Two identical uprights hold the mask of a contact mask aligner over its wafer stage. The operator reaches in from the front. Datum: the upright's foot, with y to the back from the stage's centre.

- Foot: stands on a plate that ends at y = 111, held by M6 bolts from below at y = 45 and 95, entering 11.5 mm, and 6 mm dowels at y = 59 and 81 that it holds.
- Top, at height 175: carries a 230 mm rail (y = ±115) whose underside has a groove 20.2 mm wide. M6 bolts from above at y = -80, 0 and 65.
- Keep free for drives and hands: all in front of y = 24, below a line from height 60 there to height 130 at y = -115.
- A 4 mm hose is clipped to the back at height 100 with an M4 screw.
- Wafer contact lifts each upright by 11 N at y = 0; it may give 0.5 µm at most. A hand may press 100 N on the front end.
- 60 a year.

The free space in front forces a gallows shape: a leg at the back and an arm reaching forward over the stage. The leg runs from y = 28 to 111, as deep as the plate allows. The arm is 104 mm deep where it meets the leg and tapers to 30 mm at the nose, so the metal lies where the bending is.

Under contact the leg bends most. With 11 N at 69.5 mm from its middle, and 20 x 83³/12 = 953,000 mm⁴ of section, its 71 mm of height tilts by less than one millionth of a radian. The mask moves by about 0.06 µm. A 100 N press at the nose gives 0.4 MPa at the arm's root.

Thickness is 20 mm, which leaves the rail 0.2 mm of play for setting. Profile and holes are milled from aluminium 6061-T6 plate, with a 9 mm radius in the inner corner for the cutter. Dowel holes are reamed 0.02 mm under, so the pins stay in this part. Black anodising keeps stray light down.

The model, in CadQuery:

```python
"""Cheek."""

import cadquery as cq

PIN_FIT = 0.02  # a pressed dowel's hole takes the undersize reamer

FRAME_D = 230
BED_D = 222
CHEEK_T, CHEEK_H, CHEEK_THROAT, CHEEK_KNEE, CHEEK_NOSE = 20, 175, 28, 71, 30
CHEEK_BOLT_Y, RAIL_BOLT_Y = (45, 95), (-80, 0, 65)
CHEEK_DOWEL_Y = (59, 81)
DOWEL_IN = 10
CHEEK_CLIP_Z = 100

front, back = -FRAME_D / 2, BED_D / 2

bottom = cq.Workplane("YX")
top = cq.Workplane("XY", origin=(0, 0, CHEEK_H))
rear = cq.Workplane("ZX", origin=(0, back, CHEEK_CLIP_Z))

cheek = (
    cq.Workplane("YZ")
    .polyline([
        (CHEEK_THROAT, 0),
        (back, 0),
        (back, CHEEK_H),
        (front, CHEEK_H),
        (front, CHEEK_H - CHEEK_NOSE),
        (CHEEK_THROAT, CHEEK_KNEE),
    ])
    .close()
    .extrude(CHEEK_T / 2, both=True)
    .edges("|X")
    .edges(cq.selectors.NearestToPointSelector((0, CHEEK_THROAT, CHEEK_KNEE)))
    .fillet(9)
)
cheek = cheek.copyWorkplane(bottom).pushPoints([(y, 0) for y in CHEEK_BOLT_Y]).hole(6, 16)
cheek = cheek.copyWorkplane(bottom).pushPoints([(y, 0) for y in CHEEK_DOWEL_Y]).hole(6 - PIN_FIT, DOWEL_IN + 1)
cheek = cheek.copyWorkplane(top).pushPoints([(0, y) for y in RAIL_BOLT_Y]).hole(6, 16)
cheek = cheek.copyWorkplane(rear).hole(4, 10)  # for a hose clip

result = cheek
```
